Between a soldered diode chip and the stiff copper lead above it, something must carry 85 A average (133 A rms) yet give way, because the lead moves about 4 µm against the chip at each heating and is pushed down once when the terminal is closed on it; no more than 15 N may reach the chip. Heights count from the top of the 7 mm disc on the chip: the lead's foot, 3.6 mm across and 0.7 mm thick, sits on this part on the same axis, and must stay below a glass seal at 4.3 mm. A metal case of opposite polarity surrounds it, 12 mm in bore up to the datum and 13.4 mm above, and needs 1.5 mm of clearance; 300,000 a year.

A straight block of copper would carry the current but pass on every push. I fold a strip into an S, so that the load bends it instead of squeezing a column. Soft OFHC copper conducts best and yields early: 6 × 0.5² / 4 × 50 MPa over the 2.45 mm from the axis to the middle of the strip in the bend gives about 8 N, under the 15 allowed. That holds only if the strap is soft after folding: the fold hardens the bends to some 250 MPa, which would let about 38 N through. The furnace that brazes the lead's foot to the folded strap, with silver-copper, anneals both, and must do so before the terminal is closed.

The strip is 6 × 0.5 mm, or 3 mm². That is 28 A/mm² on average and 44 rms, acceptable only because the path is short and cooled at both ends.

The inside radius is 0.4 mm, close to the thickness, so the strip folds without cracking, and the S stands 3.1 mm high. Both ends are half-rounds of 3 mm radius, centred on the axis, which sit broadly on the disc and carry the whole of the lead's foot. The nearest case wall is about 2 mm away. Blanking and folding on a multi-slide makes it in one run.

CAD program (FreeCAD, mm):

```python
"""Strap."""

import FreeCAD as App
import Part
from FreeCAD import Vector

STRAP_W, STRAP_T, STRAP_R, ARM_L = 6, 0.5, 0.4, 1.8  # inside radius; from the axis to each bend
STRAP_H = 3 * STRAP_T + 4 * STRAP_R
OUTER_R = STRAP_R + STRAP_T


def point(x, z):
    return Vector(x, -STRAP_W / 2, z)


def line(a, b):
    return Part.LineSegment(point(*a), point(*b)).toShape()


def arc(a, b, c):
    return Part.Arc(point(*a), point(*b), point(*c)).toShape()


profile = Part.Wire([
    line((0, 0), (ARM_L, 0)),
    arc((ARM_L, 0), (ARM_L + OUTER_R, OUTER_R), (ARM_L, 2 * OUTER_R)),
    line((ARM_L, 2 * OUTER_R), (-ARM_L, 2 * OUTER_R)),
    arc((-ARM_L, 2 * OUTER_R), (-ARM_L - STRAP_R, STRAP_H - OUTER_R), (-ARM_L, STRAP_H - STRAP_T)),
    line((-ARM_L, STRAP_H - STRAP_T), (0, STRAP_H - STRAP_T)),
    line((0, STRAP_H - STRAP_T), (0, STRAP_H)),
    line((0, STRAP_H), (-ARM_L, STRAP_H)),
    arc((-ARM_L, STRAP_H), (-ARM_L - OUTER_R, STRAP_H - OUTER_R), (-ARM_L, STRAP_H - 2 * OUTER_R)),
    line((-ARM_L, STRAP_H - 2 * OUTER_R), (ARM_L, STRAP_H - 2 * OUTER_R)),
    arc((ARM_L, STRAP_H - 2 * OUTER_R), (ARM_L + STRAP_R, OUTER_R), (ARM_L, STRAP_T)),
    line((ARM_L, STRAP_T), (0, STRAP_T)),
    line((0, STRAP_T), (0, 0)),
])
strap = Part.Face(profile).extrude(Vector(0, STRAP_W, 0))

half_disc = Part.makeCylinder(STRAP_W / 2, STRAP_T, Vector(0, 0, 0), Vector(0, 0, 1), 180)
bottom = half_disc.rotated(Vector(0, 0, 0), Vector(0, 0, 1), 90)
top = half_disc.rotated(Vector(0, 0, 0), Vector(0, 0, 1), -90).translated(Vector(0, 0, STRAP_H - STRAP_T))

result = strap.multiFuse([bottom, top]).removeSplitter()
Part.show(result)
```
